Cooling air for a small flameproof motor comes from a fan on its shaft, which has to work in either direction of rotation at about 1,610 rpm, in places where solvent vapour may be present. The fan's seat on the warm shaft is 12 mm in diameter with a flat 5 mm from the axis, and runs 14 mm from a shoulder to a circlip groove; from that shoulder the cowl leaves 28 mm to its grille, which is about 86 mm across, and it is 112 mm wide inside, with the air leaving forwards along its wall to the motor's fins. Plan for 5,000 fans a year.

Seven straight radial blades move the same air whichever way the motor turns. They stand on a 94 mm disc that stops air from short-cutting to the shaft and leaves a 9 mm ring inside the cowl, through which it flows to the fins.

The blades stand only 7.6 mm above the disc at the hub and rise to 16.5 mm from about 31 mm radius outward. This opens a space for air entering through the grille, with 9 mm still free in front of the blades.

Injection-moulded PA6-GF30 makes disc, hub and blades in one piece and can't strike sparks from a steel cowl. Disc and blades are 2.4 and 1.8 mm thick, close enough to cool evenly, and the blades are drafted.

The bore widens both ways from its middle, where it is 0.15 mm under the shaft's size. It therefore releases from the mould and still grips. If warmth relaxes that grip, the moulded flat goes on driving the fan.

The part in build123d (millimetres):

```python
"""Fan."""

from build123d import *

FAN_BORE = 12
FAN_FLAT = 5
FAN_D, FAN_WALL, FAN_HUB, FAN_GRIP, BLADES, BLADE_HIGH = 94, 2.4, (18, 14), 0.15, 7, 16.5


def outline(points):
    """A face through points (u, v), or (u, v, radius) for a rounded corner."""
    with BuildSketch() as sketch:
        with BuildLine():
            Polyline([p[:2] for p in points], close=True)
        make_face()
        for u, v, radius in (p for p in points if len(p) == 3):
            fillet(sketch.vertices().sort_by_distance((u, v, 0))[0], radius)
    return sketch.sketch


def turned(points):
    """An outline (r, z) revolved about z."""
    section = outline(points)
    with BuildPart() as body:
        with BuildSketch(Plane.XZ):
            add(section)
        revolve(axis=Axis.Z)
    return body.part


hub, tip = FAN_HUB[0] / 2, FAN_D / 2
with BuildPart() as fan:
    with BuildSketch(Plane.XY.offset(FAN_WALL)), PolarLocations(hub - 1.5, BLADES):
        Rectangle(tip - hub, 1.8, align=(Align.MIN, Align.CENTER))
    extrude(amount=BLADE_HIGH, taper=0.75)
    add(turned([(0, FAN_HUB[1] - 4), (hub, FAN_HUB[1] - 4), (tip - 12, BLADE_HIGH + 4), (0, BLADE_HIGH + 4)]), mode=Mode.SUBTRACT)
    add(turned([(0, 0), (tip, 0), (tip - 0.1, FAN_WALL), (hub, FAN_WALL), (hub - 0.3, FAN_HUB[1]), (0, FAN_HUB[1])]))
    fillet(fan.faces().filter_by(Plane.XY).sort_by(Axis.Z)[1].inner_wires()[0].edges(), 0.8)
    with BuildSketch(Plane.XY.offset(FAN_HUB[1] / 2)):  # the bore is drafted both ways from its tight middle
        Circle((FAN_BORE - FAN_GRIP) / 2)
        with Locations((FAN_FLAT - FAN_GRIP / 2, 0)):
            Rectangle(FAN_BORE, FAN_BORE, align=(Align.MIN, Align.CENTER), mode=Mode.SUBTRACT)
    extrude(amount=FAN_HUB[1] / 2, both=True, taper=-0.55, mode=Mode.SUBTRACT)
    chamfer(fan.faces().sort_by(Axis.Z)[0].inner_wires()[0].edges(), 0.3)

result = fan.part
```
